Gas leaving the flexible section of a car's downpipe has to turn 50° toward the underfloor. The flexible unit, in stainless 304, takes 8 mm of tube in a 76.5 mm bore; the centre of the tube end inside it is the datum. The next pipe is 76.2 mm outside and 73.2 mm inside, and its end is centred 147.8 mm along the datum axis and 44.7 mm to the side. The piece hangs under the car in road salt, carries gas at 900 °C and 1 bar gauge, and is needed 400 times a year.

With 44.7 mm of sideways room, a bend of two diameters is out: 152.4 x (1 - cos 50°) = 54 mm. One diameter fits but thins the outer wall to about 1.0 mm. At 1.5 diameters, 114.3 mm, the bend uses 40.8 mm and the wall stays near 1.1 mm, where 1 bar causes under 4 MPa.

That leaves 57 mm of straight at the flex and 5 mm at the next pipe. The long straight also keeps the bend's ovality away from the end that must enter a 76.5 mm bore.

The tube is 304, 76.2 x 1.5 mm, so it butts flush against the next pipe and welds to both neighbours. It is bent long over a mandrel and trimmed square, with the outer edges broken by 0.2 mm.

The part in FreeCAD (millimetres):

```python
"""Lower bend."""

import math
import FreeCAD as App
import Part
from FreeCAD import Vector

BURR = 0.2
WALL = 1.5
PIPE_D = 76.2
PIPE_R = 114.3
LOWER_BEND = [("FEED", 57), ("BEND", 50, PIPE_R), ("FEED", 5)]


def swing(angle, radius):
    """The x and z travelled round a bend that heads from z toward x."""
    a = math.radians(angle)
    return radius * (1 - math.cos(a)), radius * math.sin(a)


d = PIPE_D
(_, first), (_, angle, radius), (_, last) = LOWER_BEND
mid_x, mid_z = swing(angle / 2, radius)
end_x, end_z = swing(angle, radius)

# The centre line of the tube, which starts at the origin along z
bend_start = Vector(0, 0, first)
bend_mid = Vector(mid_x, 0, first + mid_z)
bend_end = Vector(end_x, 0, first + end_z)
a = math.radians(angle)
route_end = bend_end + Vector(last * math.sin(a), 0, last * math.cos(a))
route = Part.Wire([
    Part.LineSegment(Vector(0, 0, 0), bend_start).toShape(),
    Part.Arc(bend_start, bend_mid, bend_end).toShape(),
    Part.LineSegment(bend_end, route_end).toShape(),
])

outer = route.makePipeShell([Part.Wire(Part.makeCircle(d / 2))], True, False)
inner = route.makePipeShell([Part.Wire(Part.makeCircle(d / 2 - WALL))], True, False)
tube = outer.cut(inner)

rims = [
    e
    for f in tube.Faces
    if isinstance(f.Surface, Part.Plane)
    for e in f.Edges
    if e.Length > math.pi * (d - WALL)  # outer rims
]
result = tube.makeChamfer(BURR, rims)
Part.show(result)
```
